180 a year are needed of the long member in a parallelogram arm that lets a leg orthosis rise and fall with the patient. The arm's pivots are 475 mm apart. At each pivot sits a solid steel eye, 20 mm wide and 30 mm high, whose end face lies 22 mm from the pivot toward the member; the member joins the two eyes in line. Two such members work side by side. If a 135 kg patient sinks onto the orthosis, a cross bar stops both members 55 mm from the front pivot, and each is then bent there with 284 N·m in the upright plane.

The member has to fill 475 - 2 x 22 = 431 mm between the eyes and carry 284 N·m where the stop bar meets it.

Rectangular tube of 20 x 30 mm with a 3 mm wall stands with its long side upright. With its rounded corners the section modulus is about 1,700 mm³, so the stop load gives some 165 MPa. S355 holds that with a factor of two, and it welds to the steel eyes. Solid bar would be stronger still, but it adds mass that the patient's pelvis has to move at every step.

The outside has the eyes' width and height, so the weld runs round a flush joint and nothing stands out at the sides. A closed section also resists twist when the orthosis is pushed sideways.

Two square saw cuts make the part. It has no holes; the pivots are in the eyes.

The model, in build123d:

```python
"""Carrier tube."""

import math
from build123d import *

LINK = 475
LINK_TUBE = (20, 30)
EYE = (16, 22)
X = Vector(1, 0, 0)


def outline(*corners):
    """A face through corners (x, y) or (x, y, radius)."""
    spots, arcs = [Vector(c[0], c[1]) for c in corners], []
    for k, corner in enumerate(corners):
        at, radius = spots[k], corner[2] if len(corner) > 2 else 0
        back, on = (spots[k - 1] - at).normalized(), (spots[(k + 1) % len(spots)] - at).normalized()
        if radius:
            half = math.acos(back.dot(on)) / 2
            leg = radius / math.tan(half)
            arcs.append((at + back * leg, at + (back + on).normalized() * (radius / math.sin(half) - radius), at + on * leg))
        else:
            arcs.append((at,))
    edges = []
    for arc, following in zip(arcs, arcs[1:] + arcs[:1]):
        if len(arc) == 3:
            edges.append(Edge.make_three_point_arc(*arc))
        if (following[0] - arc[-1]).length > 1e-6:
            edges.append(Edge.make_line(arc[-1], following[0]))
    face = Face(Wire(edges))
    return face if face.normal_at().Z > 0 else -face


def oblong(wide, high, radius=0, at=(0, 0)):
    return outline(*[(at[0] + u * wide / 2, at[1] + v * high / 2, radius) for u, v in ((-1, -1), (1, -1), (1, 1), (-1, 1))])


def box_section(wide, high, wall):
    return Face(oblong(wide, high, 1.5 * wall).outer_wire(), [oblong(wide - 2 * wall, high - 2 * wall, 0.5 * wall).outer_wire()])


with BuildPart() as p:
    extrude(Plane.YZ.offset(-EYE[1]) * box_section(*LINK_TUBE, 3), LINK - 2 * EYE[1], dir=-X)

result = p.part
```
